Two crank halves straddle a push rod behind a brace's right knee, and this is the outer one, taking up to 230 N of the rod's 393 N. Sideways from a common plane, outboard positive, and otherwise from the knee axis with the leg straight: the shank lever fills -3 to 6 mm, 1.5 to 16.5 mm ahead, with an M4 hole 9 ahead and 49 below, and two M4 screw heads, 7.6 mm across, 9 ahead and 16 and 29 below, reaching 8.2 mm; the knuckle ends 35 below, and its face lies at 3 mm with an M4 thread 7 behind and 12 below; the rod's eye fills -7 to 3 mm on an 8 mm pin 25 behind and 43 below, and from 18 mm above the pin the rod is up to 15 mm thick and reaches 5.5 mm; and the other half begins at -3 mm, with a shared M4 bolt 7 behind and 44 below. On the axis sit a 17 mm washer reaching 6 mm and a nut, 12 mm across corners, reaching 13 mm, thigh parts reaching 2.7 mm sweep past as the knee bends, and five are needed a year.

The half is printed solid in PETG on its flat outer face, and the pin hole is reamed to 8 mm afterwards.

- A 5 mm cheek, from 6 to 11 mm outboard, spans from lever to pin. The sweeping thigh parts clear its inside by 3.3 mm, and the thick part of the rod by 0.5 mm.
- Beside the lever's rear edge the cheek thickens to 14 mm and meets the other half. It stands 0.1 mm off that edge, which so helps to stop the crank turning.
- A 13 mm boss stands 2.7 mm inward at the pin and leaves 0.3 mm to the rod's eye. It lengthens the bearing to 7.7 mm, so 230 N press with 3.7 MPa.
- A 10 mm boss reaches the knuckle's face for the upper screw.
- The outline curves round the nut, and a 0.6 mm recess clears the washer. Shallow counterbores seat the screw heads.

The part in CadQuery (millimetres):

```python
"""Right outer crank. Drawn as the left one about the knee axis, with x outboard, y backward and z up, then mirrored: on the finished part outboard is -x."""

import cadquery as cq

BAR_W = 15
BAR_T = 6
BAR_Y = -9
SLOT_PLAY = 0.1
SHANK_T = 9
KNEE_WASHER = (6.4, 17, 3)  # DIN 7349: bore, diameter, thickness
CRANK_PIN = (25, -43)
CRANK_X = (-22, 11)
CRANK_T = 5
BOLT_SINK = 1
SCREW_SINK = 2.5
CRANK_BOLTS, CRANK_SCREW, CRANK_BLOCK = [(BAR_Y, -49), (7, -44)], (7, -12), (14, -36)
CRANK_OUTLINE = [(-16.5, -57, 1), (20, -57, 20), (36, -46, 12), (36, -11, 10), (8, -4, 6), (-1, -9, 4), (-1, -36, 1), (-16.5, -36, 1)]
ROD_X = -2
CLEVIS_D = 8
EYE_T = 10
CLEAR = {2: 2.4, 2.2: 2.6, 2.9: 3.3, 3: 3.4, 4: 4.5, 10: 10.5}
LEAD_IN = 0.4
BAR_EDGES, SHANK_X = (BAR_Y - BAR_W / 2, BAR_Y + BAR_W / 2), SHANK_T - BAR_T / 2


def side(x):
    return cq.Workplane("YZ", origin=(x, 0, 0))


def block(xs, ys, zs):
    size = [b - a for a, b in (xs, ys, zs)]
    return cq.Workplane().box(*size, centered=False).translate((xs[0], ys[0], zs[0]))


def outline(x, points, depth):
    """A prism on (y, z) corners, or (y, z, radius) where they are rounded."""
    body = side(x).polyline([p[:2] for p in points]).close().extrude(depth)
    for p in points:
        if len(p) > 2:
            corner = cq.selectors.NearestToPointSelector((x + depth / 2, p[0], p[1]))
            body = body.edges(corner).fillet(p[2])
    return body


def make_left_outer_crank():
    face, inside = CRANK_X[1], CRANK_X[1] - CRANK_T
    relief = [(-20, CRANK_BLOCK[1]), (*CRANK_BLOCK, 3), (CRANK_BLOCK[0], -60), (40, -60), (40, 0), (-20, 0)]
    return (
        outline(-BAR_T / 2, CRANK_OUTLINE, face + BAR_T / 2)
        .cut(outline(inside, relief, -20))
        .cut(block((-BAR_T / 2, SHANK_X), (-20, BAR_EDGES[1] + SLOT_PLAY), (-60, 0)))
        .cut(side(inside).circle((KNEE_WASHER[1] + 0.6) / 2).extrude(0.6))
        .union(side(inside).center(*CRANK_SCREW).circle(10 / 2).extrude(-(inside - BAR_T / 2)))
        .union(side(inside).center(*CRANK_PIN).circle(13 / 2).extrude(-(inside - ROD_X - EYE_T / 2 - 0.3)))
        .copyWorkplane(side(face))
        .pushPoints([CRANK_PIN])
        .cskHole(CLEVIS_D, CLEVIS_D + 2 * LEAD_IN, 90)
        .pushPoints(CRANK_BOLTS)
        .cboreHole(CLEAR[4], 8.2, BOLT_SINK)
        .pushPoints([CRANK_SCREW])
        .cboreHole(CLEAR[4], 8.2, SCREW_SINK)
    )


part = make_left_outer_crank()

result = part.mirror("YZ")
```
